An underwater vehicle needs a nose cover that closes the front of its flooded hull and leaves a camera and two lamps a clear view; it gets bumped into walls and piles. With x forward, y to port and z up, the hull's edge lies at x = 209 mm on the centre line and sweeps back to 164 at y = ±132, between z = 62 and 117, and the hull's halves can clamp something 2.2 mm thick at z = 92 with 2.9 mm screws at (153, ±118). The camera looks through a 60 × 44 mm plate whose front is at (203, 0, 89), needing 54 × 28 mm clear, and the lamps, 43 × 26 mm clear, have their faces at (183.5, ±83, 89), turned 14° outward; 3,000 covers are needed a year. The camera's plate is 3 mm thick and is screwed to the end of a 50 mm round pressure housing, which can sit up to 0.3 mm forward or aft of its place.

Nothing here holds pressure, so a 2.4 mm PC-ABS moulding is enough, and it can flex when it hits a wall. Two tabs, 2.1 mm thick, reach back into the gaps between the hull's halves. The hull's own screws pass through them, so the front shows no fastener. The tabs' holes run across the mould's pull and are drilled in a jig.

Each opening's flare is drawn from 0.2 mm ahead of its window, at the clear size asked for, and widens 20° a side to keep its edge out of more of the view. The cover's back is cut off along the hull's edge, so the camera's funnel itself begins 2 mm or more ahead of the plate, out of reach of the housing's 0.3 mm of play. The lamps' funnels follow their 14° turn. A shallow dish, 2.5 mm deep, joins the three openings across the face.

Short ribs lie 0.3 mm above and below the camera's plate. A knock on the lip then bears on the plate before the tabs bend far. The ribs end at x = 201, 1 mm ahead of the housing's face. Ribs over the plate's whole thickness would reach back to x = 200 and touch that face with no gap: a housing that sits 0.3 mm forward would then push the cover hard against its screws, whose holes have only 0.15 mm to spare, and strain the tabs. With the shorter ribs 0.7 mm stays free even then. They lie over 2 mm of the plate's edge, and still over 1.7 mm if the housing sits 0.3 mm aft.

CAD program (FreeCAD, mm):

```python
"""Bezel."""

import math
import FreeCAD as App
import Part
from FreeCAD import Vector

SIDES = (1, -1)  # port, starboard
PLAY = 0.2  # between mouldings
SEAM_Z, WALL = 88, 2.4
NOSE_X, NOSE_LAG, NOSE_HALF, LAG_POWER = 209, 45, 132, 1.6  # where the shells end and the bezel begins
NOSE_TOP, NOSE_BOTTOM, NOSE_FULL = 117, 62, 3.9
NOSE_POST, TAB_Z, TAB_T = (153, 118), 92, 2.2  # these screws pass through the bezel's tabs too
CLEAR = 3.2
BEZEL_FRONT = [(216, 0), (210.5, 35), (194, 83), (183, 110), (176, 128), (171, 140)]
BEZEL_RIM = [(-4, 45, -0.4, -0.6), (0, 45, 0, 0), (3.5, 42, 1.8, 1.2), (6.3, 39, 5.5, 3.5), (8.7, 34, 12, 7.5)]  # ahead of the shells, lag, narrower, lower
BEZEL_DISH = (222, 37, 2.5)  # dish: width, height, depth
BEZEL_RIB = (24, 1.5)  # above and below the window plate
RIB_GAP = 1  # from the ribs' back ends to the housing's face, which can sit 0.3 mm forward
EYE_Z = 89  # height of the camera and the lamps
CAMERA_WINDOW, FUNNEL_FLARE = (54, 28, 4), 20
LAMP_X, LAMP_Y, LAMP_YAW, LAMP_WINDOW = 183.5, 83, 14, (43, 26, 12.5)
CORE_X = -60
TUBE_L = 214
CAP_FLANGE = 4
SNOUT_L = 42
PLATE = (60, 44, 5)
PLATE_T = 3.04


def tan(angle):
    return math.tan(math.radians(angle))


def sin(angle):
    return math.sin(math.radians(angle))


def cos(angle):
    return math.cos(math.radians(angle))


def pair(shape):
    return [shape, shape.mirror(Vector(0, 0, 0), Vector(0, 1, 0))]


def rounded_rectangle(w, h, r, z):
    x, y = w / 2 - r, h / 2 - r

    def line(x0, y0, x1, y1):
        return Part.makeLine(Vector(x0, y0, z), Vector(x1, y1, z))

    def corner(cx, cy, start):
        return Part.makeCircle(r, Vector(cx, cy, z), Vector(0, 0, 1), start, start + 90)

    return Part.Wire([
        line(-x, -h / 2, x, -h / 2), corner(x, -y, 270),
        line(w / 2, -y, w / 2, y), corner(x, y, 0),
        line(x, h / 2, -x, h / 2), corner(-x, y, 90),
        line(-w / 2, y, -w / 2, -y), corner(-x, -y, 180),
    ])


def pad(frame, w, h, r, z0, z1, draft):
    """A rounded rectangle, w by h at z0, that narrows towards z1."""
    less = abs(z1 - z0) * tan(draft)
    ends = [rounded_rectangle(w - 2 * k, h - 2 * k, max(r - k, 0.2), z) for z, k in ((z0, 0), (z1, less))]
    block = Part.makeLoft(ends, True, True).removeSplitter()
    return block.transformed(frame.toMatrix())


def forward(x, y, z, yaw=0):
    """A frame that looks ahead: its z is the vehicle's x, its y points up."""
    turn = App.Rotation(Vector(-sin(yaw), cos(yaw), 0), Vector(0, 0, 1), Vector(cos(yaw), sin(yaw), 0), "ZXY")
    return App.Placement(Vector(x, y, z), turn)


def clamped_spline(points, first, last):
    """A cubic spline through points one unit of parameter apart, with the derivatives at its ends."""
    n = len(points) - 1
    ratios, slopes = [0.0], [first]
    for k in range(1, n):
        ratios.append(1 / (4 - ratios[-1]))
        slopes.append(((points[k + 1] - points[k - 1]) * 3 - slopes[-1]) * ratios[-1])
    slopes.append(last)
    for k in range(n - 1, 0, -1):
        slopes[k] = slopes[k] - slopes[k + 1] * ratios[k]
    after = [p + s * (1 / 3) for p, s in zip(points, slopes)]
    before = [p - s * (1 / 3) for p, s in zip(points, slopes)]
    inner = [after[k] * 2 - before[k + 1] for k in range(1, n)]
    poles = [points[0], after[0], *inner, before[n], points[n]]
    curve = Part.BSplineCurve()
    curve.buildFromPolesMultsKnots(poles, [4] + [1] * (n - 1) + [4], [float(k) for k in range(n + 1)], False, 3)
    return curve


def arch(x, lag, half, high, n, base, lean=2.5):
    """One section of a half body: a superellipse from flank to flank, which leans in from its base for draft."""
    turns = [k * math.pi / 400 for k in range(401)]
    fine = []
    for k, t in enumerate(turns):
        rise = math.sin(t) ** (2 / n) if 0 < k < 400 else 0
        across = math.copysign(abs(math.cos(t)) ** (2 / n), math.cos(t))
        fine.append(Vector(x - lag * abs(across) ** LAG_POWER, (half - tan(lean) * abs(high) * rise) * across, base + high * rise))
    run = [0.0]
    for a, b in zip(fine, fine[1:]):
        run.append(run[-1] + (b - a).Length)
    marks = [run[-1] * (k / 16 - 0.06 * math.sin(k * math.pi / 8)) for k in range(17)]
    points = [fine[0]]
    for s in marks[1:-1]:
        i = next(k for k in range(400) if s < run[k + 1])
        points.append(fine[i] + (fine[i + 1] - fine[i]) * ((s - run[i]) / (run[i + 1] - run[i])))
    points.append(fine[-1])
    ways = [Vector(0, -tan(lean), way * math.copysign(1, high)).normalize() * marks[1] for way in (1, -1)]
    return clamped_spline(points, *ways)


def behind(points, shift=0, z0=0, z1=180, lean=0):
    """All that lies aft of a curve in plan, given from the centre line outward. It may lean aft towards z1."""
    line = [Vector(x + shift, y, z0) for x, y in [*((x, -y) for x, y in points[:0:-1]), *points]]
    corners = [line[-1], Vector(-300, line[-1].y, z0), Vector(-300, line[0].y, z0), line[0]]
    curve = Part.BSplineCurve()
    curve.interpolate(line)
    outline = Part.Wire([curve.toShape(), *(Part.makeLine(a, b) for a, b in zip(corners, corners[1:]))])
    return Part.Face(outline).extrude(Vector(-tan(lean) * abs(z1 - z0), 0, z1 - z0))


NOSE_EDGE = [(NOSE_X - NOSE_LAG * (y / NOSE_HALF) ** LAG_POWER, y) for y in (0, 30, 60, 90, 120, 150)]


def lamp_frame(side):
    return forward(LAMP_X, side * LAMP_Y, EYE_Z, side * LAMP_YAW)


CORE_END = 2 * CAP_FLANGE + TUBE_L  # length of the camera's pressure housing, up to the shoulder behind its snout
CAMERA_X = CORE_X + CORE_END - CAP_FLANGE + SNOUT_L + PLATE_T


def oval(x, lag, narrower, lower):
    """A ring of the bezel's rim: the shells' last section, drawn in by so much."""
    halves = [arch(x, lag, NOSE_HALF - narrower, z - SEAM_Z - s * lower, NOSE_FULL, SEAM_Z, 1) for s, z in ((1, NOSE_TOP), (-1, NOSE_BOTTOM))]
    halves[1].reverse()
    return Part.Wire([half.toShape() for half in halves])


def funnels(depth):
    """The flared openings in front of the camera and the lamps."""
    frames = [(forward(CAMERA_X, 0, EYE_Z), CAMERA_WINDOW), *((lamp_frame(s), LAMP_WINDOW) for s in SIDES)]
    start = PLAY - 1.5 * (not depth)
    grow = depth + (start - PLAY) * tan(FUNNEL_FLARE)
    return [pad(f, w + 2 * grow, h + 2 * grow, r + grow, start, 16, draft=-FUNNEL_FLARE) for f, (w, h, r) in frames]


def bezel_form(depth):
    """The bezel as a solid, less a layer of that depth."""
    wide, high, deep = BEZEL_DISH
    rim = [oval(NOSE_X + ahead - depth / 3, lag, narrower + depth, lower + depth) for ahead, lag, narrower, lower in BEZEL_RIM]
    back, front = oval(140, 0, depth - 2, depth - 3), oval(230, 0, depth + 20, depth + 12)
    walls = [Part.makeLoft(rings, False, len(rings) == 2, False, 8) for rings in ([back, rim[0]], rim, [rim[-1], front])]
    skin = Part.makeCompound([*(f for part in walls for f in part.Faces), Part.Face(back), Part.Face(front)])
    skin.sewShape()
    form = Part.Solid(skin.Shells[0])
    if not form.isValid():
        form.fix(1e-7, 1e-7, 1e-7)
    form = form.common(behind(BEZEL_FRONT, -depth * 1.1))
    dish = pad(forward(0, 0, EYE_Z + 0.5), wide + 1.6 * depth, high + 1.6 * depth, high / 2 - 0.2 + 0.8 * depth, 165, 225, draft=-0.6)
    form = form.cut(dish.cut(behind(BEZEL_FRONT, -deep - depth * 1.1)))
    return form.cut(funnels(depth * 0.75))


drilled = True

x, y = NOSE_POST
bezel = bezel_form(0).cut(behind(NOSE_EDGE, PLAY))
bezel = bezel.cut(bezel_form(WALL))
tab = pad(forward(0, y, TAB_Z + TAB_T / 2), 10, TAB_T - 0.1, 0.4, x - 5.5, 182, draft=-0.5)
bezel = bezel.fuse(pair(tab.common(behind(BEZEL_FRONT, -BEZEL_DISH[2] + 0.5))))
ribs = [pad(forward(0, 0, EYE_Z + s * (PLATE[1] + BEZEL_RIB[1] + 0.6) / 2), *BEZEL_RIB, 0.4, CAMERA_X - PLATE_T + RIB_GAP, NOSE_X + 8, draft=-0.5) for s in SIDES]
bezel = bezel.fuse([rib.common(behind(NOSE_EDGE, 5.4)) for rib in ribs]).removeSplitter()
if drilled:
    bezel = bezel.cut([Part.makeCylinder(CLEAR / 2, 7, Vector(x, s * y, TAB_Z - 2)) for s in SIDES])

result = bezel
Part.show(result)
```
